- Roof of a 5-inch quadcopter frame and seat for its battery, which presses down with 60 N.
- Coordinates in mm from the frame's centre, x to the tail.
- Rests on eight M3 columns at x -67 and -37 (y ±12), x 26 (y ±14.5) and x 67 (y ±8). Screw heads are 5.7 across.
- Two camera plates below have 5 x 2 tabs, centred at x -61.5 and -46.5, y ±10.5. They must drop in from underneath, and their thickness varies by 0.1.
- A rubber pad 2.5 thick is glued on top, under the battery, from about x -21 to 63. Windows in it match those of the plate.
- Two 16 wide battery straps wrap round the plate, centred at x -23 and 15.3.
- Propeller discs of 63.5 radius turn close by, centred at x ±70.9, y ±81.5.
- The battery lead has to get down to the boards; aerial leads are tied at the tail.
- One per frame, 1,000 a year.

The propellers limit the width. Their discs come within 18 mm of the centre line, so the ends of the plate are at most 15.5 mm wide on each side and keep about 2.5 mm clear. The sides run straight at 16.5 mm under the front strap and most of the rear one, then widen round the screw heads at x 26.

It is routed from 2 mm phenolic laminate. With 60 N spread over the 63 mm between columns, the bending moment at the front dart-shaped window is about 380 N mm. Some 14 mm of width remains there, so the stress is about 40 MPa. That is fine briefly but high for phenolic under lasting load, so it needs a test.

Windows lighten the plate, and one near x -30 passes the battery lead, through the 5 mm that the front strap leaves open. The camera tab slots are 5.2 x 2.2 mm, with 0.5 mm chamfers underneath because the tabs enter from below. Two slots at the tail take cable ties.

CAD program (build123d, mm):

```python
"""Top plate."""

import math
from build123d import *

CAMERA_WIDTH = 19  # micro camera
M3_CLEAR = 3.2
TOP_T = 2
CAMERA_T = 2
EDGE = 0.5  # chamfer round the plate and where a tab enters
LEAD_IN = 0.3  # chamfer where a screw enters


def mirror_x(corners):
    return [(-x, y, *rest) for x, y, *rest in reversed(corners)]


def mirror_y(corners):
    return [(x, -y, *rest) for x, y, *rest in reversed(corners)]


def both_sides(half):
    """The right half of an outline, and its mirror image on the left."""
    return half + mirror_y([corner for corner in half if corner[1]])


def four_corners(x, y):
    return [(-x, -y), (-x, y), (x, y), (x, -y)]


STANDOFF_PAIRS = [(-67, 12), (-37, 12), (26, 14.5), (67, 8)]
STANDOFFS = [(x, side * y) for x, y in STANDOFF_PAIRS for side in (-1, 1)]
CAMERA_X, CAMERA_Y = -54, (CAMERA_WIDTH + CAMERA_T) / 2
FINE_R = 0.5
TAB_PITCH, TAB_SLOT_L = 15, 5.2
TAB_PLAY = 0.2
TAB_SLOTS = [(CAMERA_X + x, y) for x, y in four_corners(TAB_PITCH / 2, CAMERA_Y)]
TOP_OUTLINE = both_sides([(66.3, 0, 4), (70.4, 5.5, 2.8), (70.4, 11.5, 3.3), (61, 11.3, 20), (33, 14.2, 8), (27.5, 18.5, 4), (21, 16.5, 8),
                          (-36, 16.5, 30), (-48, 15, 30), (-62, 15, 10), (-65.5, 15.5, 4), (-70.4, 15.5, 3.3), (-70.4, 9, 2.8), (-64.8, 5, 5)])
CHEVRONS = [both_sides([(-60.4, 0, 1.1), (-57, 7, 1.1), (-52, 7, 1.1), (-55.3, 0, 1)]),
            both_sides([(-49.5, 0, 1.1), (-46.5, 5.8, 1.1), (-41.5, 5.8, 1.1), (-44.3, 0, 1)])]
LEAD_WINDOW = both_sides([(-36, 5.5, 1.5), (-33, 8.3, 1.5), (-27.8, 8.3, 1.5), (-24.7, 0, 3)])
DART = both_sides([(9, 0, 1.1), (19.3, 9.6, 1.1), (23, 9.6, 1.1), (19.8, 0, 3)])
SIDE_WINDOW = [(-14, 11.5, 1.1), (-6.3, 4, 1.1), (6.3, 4, 1.1), (14, 11.5, 1.1)]
DIAMOND = both_sides([(25, 0, 3), (27.3, 8.3, 1.1), (36.5, 0, 1.1)])
SHARED_WINDOWS = [DART, DIAMOND, SIDE_WINDOW, mirror_y(SIDE_WINDOW)]  # through pad and top plate alike
TAIL_CHEVRONS, TAIL_CHEVRON_W = [((42.5, 6), (48.3, 0)), ((52.5, 5.6), (57.8, 0))], 2.2  # an end and the tip of each
TOP_TIE_SLOT = (58, 8.5, 5, 1.5)  # x, y, length, width


def rounded(corners):
    with BuildSketch(mode=Mode.PRIVATE) as shape:
        with BuildLine():
            FilletPolyline([corner[:2] for corner in corners], radius=[corner[2] for corner in corners], close=True)
        make_face()
    return shape.sketch


def stroke(points, width):
    """A slot along a line of points."""
    with BuildSketch(mode=Mode.PRIVATE) as shape:
        for a, b in zip(points, points[1:]):
            SlotCenterPoint(((a[0] + b[0]) / 2, (a[1] + b[1]) / 2), b, width)
    return shape.sketch


def tail_chevrons():
    return [stroke([(x, y), tip, (x, -y)], TAIL_CHEVRON_W) for (x, y), tip in TAIL_CHEVRONS]


def rim(part, *ends):
    """The outer edges of a plate's lower (0) or upper (-1) face."""
    return [edge for end in ends for edge in part.faces().sort_by(Axis.Z)[end].outer_wire().edges()]


def pair(x, y):
    return Locations((x, -y), (x, y))


def tab_slots():
    with BuildSketch(mode=Mode.PRIVATE) as shape:
        with Locations(*TAB_SLOTS):
            RectangleRounded(TAB_SLOT_L, CAMERA_T + TAB_PLAY, FINE_R)
    return shape.sketch


def mouths(part, places, *ends):
    """The edges of the holes or slots at these places, in a plate's lower (0) or upper (-1) face."""
    wires = [wire for end in ends for wire in part.faces().sort_by(Axis.Z)[end].inner_wires()]
    return [edge for wire in wires for edge in wire.edges() if any(math.dist(place, tuple(wire.bounding_box().center())[:2]) < 0.1 for place in places)]


with BuildPart() as top:
    with BuildSketch():
        add(rounded(TOP_OUTLINE))
        add([rounded(window) for window in (*CHEVRONS, LEAD_WINDOW, mirror_x(DART), *SHARED_WINDOWS)], mode=Mode.SUBTRACT)
        add(tail_chevrons(), mode=Mode.SUBTRACT)
        with pair(*TOP_TIE_SLOT[:2]):
            SlotOverall(*TOP_TIE_SLOT[2:], mode=Mode.SUBTRACT)
        add(tab_slots(), mode=Mode.SUBTRACT)
    extrude(amount=TOP_T)
    chamfer(rim(top, 0, -1), EDGE)
    with Locations(*STANDOFFS):
        Hole(M3_CLEAR / 2)
    chamfer(mouths(top, STANDOFFS, -1), LEAD_IN)
    chamfer(mouths(top, TAB_SLOTS, 0), EDGE)

result = top.part
```
